This wheel carries a small tracked vehicle on the lower run of its rubber track. 1,200 are needed a year. All widths are from the track's centre plane.
- The axle is fixed, 20 mm in diameter, 85 mm above the track's inner face. Its shoulder and its nut's washer lie 48 mm either side.
- Bearings: two 6204-2RS (20 x 47 x 14), with a spacer 26 mm in diameter and 68 mm long between their inner rings.
- Two rows of rubber guide lugs stand 22 mm high on the track, from 18 to 36 mm out on each side.
- At the rear position a drive sprocket 18 mm wide turns in the centre plane. Its axis is 172 mm away and its tips reach 121 mm.
- Load: 2.2 kN, with kerb shocks, and side thrust from the lugs in turns.
- Mud, grit and water.

The lugs and the sprocket both need the middle free, so the wheel is two discs on one hub. The discs are 76 mm apart, which leaves about 2 mm beside each row of lugs. Each has a tread 10 mm wide and 170 mm across. The treads' centres are at 43 mm and the bearings' at 41, so the load passes almost straight into the bearings.

Ductile iron takes kerb shocks that could crack grey iron. Sand casting gives the shape in one piece, with a ring core between the discs; turning it from solid would waste most of the bar. Only the treads, the hub's ends and the bore are machined.

Between the bearings the hub narrows to 40 mm, and clears the sprocket's tips by 31 mm. Inside, a 27 mm land centres the spacer. The second bearing's seat is 0.2 mm deeper than the bearing needs, so that it stops on the spacer and isn't preloaded.

The part in FreeCAD (millimetres):

```python
"""Roller."""

import math
import FreeCAD as App
import Part
from FreeCAD import Vector

EDGE = 0.5  # lead-in on seats and bores
DRAFT = 2  # of the castings
CAST_EDGE, CAST_ROUND = 1, 1.5  # chamfer where a turned face meets the cast skin, and radius of an edge that stays as cast
CAST_FILLET = 4
ROLLER_R = 85
ROLLER_L, HUB_D = 96, 62
WAIST_D, WAIST_L, HUB_END_L = 40, 46, 20  # the hub between the bearings
RIM_EDGE = 1  # chamfer where a rim runs on the rubber
DISC_AT_RIM, DISC_AT_HUB = (38, 42.5), (37.5, 43.5)  # both faces of a disc, from the roller's middle
ROLLER_RIM_R, ROLLER_RIM_W = 80, 10  # the tread round each disc
HUB_TIGHT, HUB_PLAY = 0.02, 0.2  # the seats are N7, as the outer rings turn; the second bearing stops on the spacer
HUB_RELIEF_D = 41
ROLLER_RELIEF = 2
HUB_LAND_D = 27
BEARINGS = {"6001": (12, 28, 8), "6202": (15, 35, 11), "6003": (17, 35, 10), "6204": (20, 47, 14), "6005": (25, 47, 12), "6205": (25, 52, 15)}
_, HUB_BORE, HUB_BEARING_W = BEARINGS["6204"]


def section(points, rounded=(), radius=CAST_FILLET):
    """Half a round piece's section through (radius, z), with a radius at the points whose numbers are given."""
    corners = [Vector(x, 0, z) for x, z in points]
    joints = []
    for k, p in enumerate(corners):
        if k in rounded:
            u = (corners[k - 1] - p).normalize()
            v = (corners[(k + 1) % len(corners)] - p).normalize()
            half_angle = u.getAngle(v) / 2
            setback = radius / math.tan(half_angle)
            middle = p + (u + v).normalize() * (radius / math.sin(half_angle) - radius)
            joints.append((p + u * setback, middle, p + v * setback))
        else:
            joints.append((p,))
    edges = []
    for k, joint in enumerate(joints):
        edges.append(Part.LineSegment(joints[k - 1][-1], joint[0]).toShape())
        if len(joint) == 3:
            edges.append(Part.Arc(*joint).toShape())
    return Part.Face(Part.Wire(edges))


def turned(face):
    return face.revolve(Vector(0, 0, 0), Vector(0, 0, 1), 360)


def hub_bore(length, relief):
    """(radius, z) through the roller's hub: from each end a seat for a 6204 and a relief, and between them a land that centres the spacer."""
    end, r = length / 2, (HUB_BORE - HUB_TIGHT) / 2
    half = lambda seat: [(HUB_LAND_D / 2, seat - relief), (HUB_RELIEF_D / 2, seat - relief), (HUB_RELIEF_D / 2, seat), (r, seat), (r, end - EDGE), (r + EDGE, end)]
    return [*((x, -z) for x, z in half(end - HUB_BEARING_W)[::-1]), *half(end - HUB_BEARING_W - HUB_PLAY)]


def bore_section(points):
    return section([(0, points[0][1]), *points, (0, points[-1][1])])


def rim_edges(wheel, r):
    return [edge for edge in wheel.Edges if isinstance(edge.Curve, Part.Circle) and abs(edge.Curve.Radius - r) < 1e-3]


def hub_ends(wheel):
    """The two faced ends of a cast wheel's hub, before it is bored."""
    return [face for face in wheel.Faces if isinstance(face.Surface, Part.Plane) and len(face.Wires) == 1]


def roller_casting(stock=0):
    r, hub, end, tread = ROLLER_R + stock, HUB_D / 2, ROLLER_L / 2 + stock, DISC_AT_RIM[0] + ROLLER_RIM_W
    lean = ROLLER_RIM_W * math.tan(math.radians(DRAFT))
    half = [(WAIST_D / 2, WAIST_L / 2), (hub, ROLLER_L / 2 - HUB_END_L), (hub, DISC_AT_HUB[0]), (r, DISC_AT_RIM[0]), (r - lean * bool(stock), tread),
            (ROLLER_RIM_R, tread), (ROLLER_RIM_R - lean, DISC_AT_RIM[1]), (hub + lean, DISC_AT_HUB[1]), (hub, end), (0, end)]
    rounded = [n for k in (0, 1, 2, 6, 7) for n in (len(half) - 1 - k, len(half) + k)]
    casting = turned(section([*((x, -z) for x, z in half[::-1]), *half], rounded, 2.4))
    return casting.makeFillet(CAST_ROUND, rim_edges(casting, ROLLER_RIM_R))


roller = roller_casting()
roller = roller.makeChamfer(RIM_EDGE, rim_edges(roller, ROLLER_R))
roller = roller.makeChamfer(CAST_EDGE, [end.OuterWire.Edges[0] for end in hub_ends(roller)])
roller = roller.cut(turned(bore_section(hub_bore(ROLLER_L, ROLLER_RELIEF))))

result = roller
Part.show(result)
```
